Beside the crawler's deck two 6 mm cables hang in upright slack loops, which take up a lift stroke of 200 mm. They need a smooth guard on their outer side, so that they don't swing out and snag.

The guard stands on a flat bracket, 20 mm wide, with two M4 threads 14 mm apart on a line across the robot. Take the point midway between them, on the bracket's top, as datum. The loops hang 19 and 26 mm inboard of it. Their upper part bows to about 75 mm from a centre 90 mm above the datum.

Two fixed arms pass overhead. Their near edges are 74 mm in front of and behind the datum, from 155 mm up. The only load is the cables' own push. Twenty a year.

A loop of cable is best guarded by something equally round, so I use a ring with a disc in it, standing on edge. It has no ends for a cable to catch on.

The ring is 180 mm across. Its centre is then 90 mm up, and its 88 mm inner radius surrounds the 75 mm bow of the loops. Where the overhead arms begin, 74 mm from the middle, the ring is 141 mm high and passes 14 mm under them. A 200 mm ring would stand 167 mm high there and hit them.

It is 26 mm wide, so its inner edge stands 13 mm inboard, 3 mm from the nearer cable. That width also leaves 3.75 mm of metal outside each of the two 4.5 mm holes.

With hardly any load, a 2 mm wall is enough. The ring is sawn from aluminium tube, rounded at its inboard edge, drilled in a jig and anodised. The disc is anodised too and glued in afterwards with epoxy, so that the joint traps no acid.

An open ring wouldn't hold the loops in: their 75 mm bow passes through an 88 mm opening with 13 mm to spare all round, and could swing out. So a 1.5 mm aluminium disc, cut to the ring's 176 mm bore, closes it flush with the inboard edge, where it clears 7.6 mm button heads by 0.7 mm. The outer corner of that edge is rounded to 1 mm, because the cables rub there.

CAD program (build123d, mm):

```python
"""Cable hoop. Origin in the ring's centre; z runs along its axis, outboard, and x points down to the bracket, whose datum is at x = 90."""

import math
from build123d import *

def grid(xs, ys, zs):
    return [(x, y, z) for x in xs for y in ys for z in zs]


CLEAR = {2.5: 2.9, 3: 3.4, 4: 4.5, 5: 5.5, 6: 6.6, 8: 9, 10: 10.5}
HOOP_AT = (157, 36)
HOOP_D = 180
HOOP_T = 2
HOOP_W = 26
HOOP_DISC_T = 1.5
HOOP_EDGE = 1  # radius of the corner on which the cables rub
X = Vector(1, 0, 0)
ADD = Mode.ADD
CUT = Mode.SUBTRACT


def facing(point, way, x_dir=None):
    return Plane(origin=point, z_dir=way, x_dir=x_dir).location


def outline(corners):
    """A face through corners (u, v), or (u, v, radius) where the corner is rounded."""
    spots, ends, edges = [Vector(c[0], c[1]) for c in corners], [], []
    for k, (corner, p) in enumerate(zip(corners, spots)):
        if len(corner) < 3 or not corner[2]:
            ends.append((p, None, p))
            continue
        a, b = (spots[k - 1] - p).normalized(), (spots[(k + 1) % len(spots)] - p).normalized()
        half = math.acos(a.dot(b)) / 2
        run = corner[2] / math.tan(half)
        ends.append((p + a * run, p + (a + b).normalized() * (corner[2] / math.sin(half) - corner[2]), p + b * run))
    for (start, mid, end), following in zip(ends, ends[1:] + ends[:1]):
        if mid is not None:
            edges.append(Edge.make_three_point_arc(start, mid, end))
        if (following[0] - end).length > 1e-6:
            edges.append(Edge.make_line(end, following[0]))
    face = Face(Wire(edges))
    return face if face.normal_at().Z > 0 else -face


def turned(corners, mode=ADD):
    """Revolves corners (radius, z) about z."""
    with BuildSketch(Plane.XZ) as sketch:
        add(outline(corners))
    revolve(sketch.sketch, Axis.Z, mode=mode)


def holes(points, way, profile):
    """Cuts a hole of profile (radius, depth) at each point of the face that looks along way."""
    rim = [(0, 0, 0), *((r, 0, -depth) for r, depth in profile), (0, 0, -profile[-1][1])]
    tool = Solid.revolve(Face(Wire.make_polygon(rim)), 360, Axis.Z)
    with Locations(*[facing(p, way) for p in points]):
        add(tool, mode=CUT)


def drilled(d, points, way, depth):
    holes(points, way, [(d / 2, 0), (d / 2, depth)])


def cleared(m, points, way, depth):
    drilled(CLEAR[m], points, way, depth)


HOOP_SCREWS = grid((HOOP_AT[0] - 7, HOOP_AT[0] + 7), [HOOP_AT[1]], [0])

with BuildPart() as hoop:
    # The disc that keeps the loops in is glued into the ring; the two are drawn as one
    turned([(0, -HOOP_W / 2), (HOOP_D / 2, -HOOP_W / 2, HOOP_EDGE), (HOOP_D / 2, HOOP_W / 2), (HOOP_D / 2 - HOOP_T, HOOP_W / 2),
            (HOOP_D / 2 - HOOP_T, HOOP_DISC_T - HOOP_W / 2), (0, HOOP_DISC_T - HOOP_W / 2)])
    cleared(4, [(HOOP_D / 2, 0, x - HOOP_AT[0]) for x, _, _ in HOOP_SCREWS], X, 5)

result = hoop.part
```
